Two of these food bowls stack in a carrier and must be interchangeable, so each one mates with its own kind above or below.

Requirements:
- At least 0.7 litre usable with the stack closed.
- The lid has a plain skirt, 135.1 mm across and 4 mm deep, and a flat ledge that rests on the rim at 137.8 mm diameter. It seats 111 mm above the lower bowl's base.
- The cradle's floor has a lap at its centre, 0.8 mm proud within a radius of 11 mm.
- The cradle's sides rise 69.3 mm from the axis, with 3.2 mm radii at the floor. Higher up they spring aside for a rim of up to 145 mm.
- The lid is pressed down with about 75 N.
- Hot, sour and staining food; washing at 70 °C; no food traps; safe to eat from.
- One draw only, blank at most twice the punch's diameter.
- 200,000 a year.

Sour, staining food and daily washing point to 304 stainless, here 0.46 mm sheet. The blank of about 228 mm on a 138 mm punch is a ratio of 1.65, so a single draw does it.

The bowl is 140 mm across and 57.5 mm high, and holds about 0.78 litre with another bowl's base in its mouth. That base has a step, 135.1 mm across like the lid's skirt, which enters the 135.6 mm mouth by 4 mm. The shoulder above it lands on the rim below.

The rim is curled outward into a 2.2 mm bead, safe for the lips. The wall is necked in under it, so the bead stands only 0.8 mm proud of the 69.2 mm wall. The curl runs on to 305°, where its edge closes on the neck all round. A curl of 290° would be a food trap: it stops 0.25 mm short of the neck, and food can get through that slit into the hollow. The base corner's 2.3 mm inside radius is five thicknesses, for the draw. The base's centre is raised 1.2 mm and clears the lap in the cradle.

The part in FreeCAD (millimetres):

```python
"""Bowl."""

import FreeCAD as App
import Part
from FreeCAD import Vector
from math import acos, cos, degrees, radians, sin, sqrt

SHEET = 0.46
RIM_R, WALL_R, BOWL_H = 70, 69.2, 57.5
BEAD_R, BEAD_CURL, NECK_H = 1.1, 305, 0.9  # the curl's edge closes on the neck, to keep food out of the bead
ENGAGE, RIM_PLAY, BASE_R, JOG_R = 4, 0.25, 2.3, 1  # the bowl's step and the lid's plain skirt enter the mouth below
PANEL_R, PANEL_H, PANEL_JOG_R = 40, 1.2, 10  # raised centre of the base
STEP_R = RIM_R - 2 * BEAD_R - RIM_PLAY


def side(outline, x, y, heading, runs):
    """Draw the sheet's left side along the runs; also return where it ends and the way that it points there."""
    for run in runs:
        start = Vector(x, 0, y)
        if isinstance(run, tuple):
            turn, radius = run
            # signed radius: the left side is the outer one in a right turn
            r = radius if turn > 0 else -(radius + SHEET)
            a = radians(heading)
            cx, cy = x - r * sin(a), y + r * cos(a)
            middle, a = a + radians(turn / 2), a + radians(turn)
            x, y = cx + r * sin(a), cy - r * cos(a)
            through = Vector(cx + r * sin(middle), 0, cy - r * cos(middle))
            edge = Part.Arc(start, through, Vector(x, 0, y)).toShape()
            heading += turn
        else:
            x, y = x + run * cos(radians(heading)), y + run * sin(radians(heading))
            edge = Part.LineSegment(start, Vector(x, 0, y)).toShape()
        outline = outline + [edge]
    return outline, x, y, heading


def jog(shift, radius):
    """An S-bend that shifts the bowl's sheet to the left, and its length."""
    angle = acos(1 - abs(shift) / (2 * radius + SHEET))
    turn = degrees(angle) * (1 if shift > 0 else -1)
    return [(turn, radius), (-turn, radius)], (2 * radius + SHEET) * sin(angle)


LEDGE_R = JOG_R + SHEET
SHOULDER_Z = ENGAGE - BEAD_R + sqrt((LEDGE_R + BEAD_R) ** 2 - (RIM_R - BEAD_R - WALL_R + LEDGE_R) ** 2)
PANEL, PANEL_L = jog(-PANEL_H, PANEL_JOG_R)
SHOULDER, SHOULDER_L = jog(STEP_R - WALL_R, JOG_R)
NECK, NECK_L = jog(WALL_R - SHEET - RIM_R + 2 * BEAD_R, JOG_R)
BOWL_CUP = [PANEL_R, *PANEL, STEP_R - SHEET - BASE_R - PANEL_R - PANEL_L, (90, BASE_R), SHOULDER_Z - SHOULDER_L - BASE_R - SHEET,
            *SHOULDER, BOWL_H - BEAD_R - NECK_H - NECK_L - SHOULDER_Z]
BOWL_RIM = [*NECK, NECK_H, (-BEAD_CURL, BEAD_R - SHEET)]
runs = BOWL_CUP + BOWL_RIM

# inside of the bowl, from the axis to the end of the bead
outline, x, y, heading = side([], 0, PANEL_H + SHEET, 0, runs)

# across the sheet's edge and back along the outside
end = Vector(x, 0, y)
x, y = x + SHEET * sin(radians(heading)), y - SHEET * cos(radians(heading))
outline.append(Part.LineSegment(end, Vector(x, 0, y)).toShape())
back = [(-run[0], run[1]) if isinstance(run, tuple) else run for run in runs[:0:-1]]
outline, x, y, heading = side(outline, x, y, heading + 180, back)

closing = Part.makePolygon([Vector(x, 0, y), Vector(0, 0, PANEL_H), Vector(0, 0, PANEL_H + SHEET)])
profile = Part.Face(Part.Wire(outline + closing.Edges))
result = profile.revolve(Vector(0, 0, 0), Vector(0, 0, 1), 360)
Part.show(result)
```
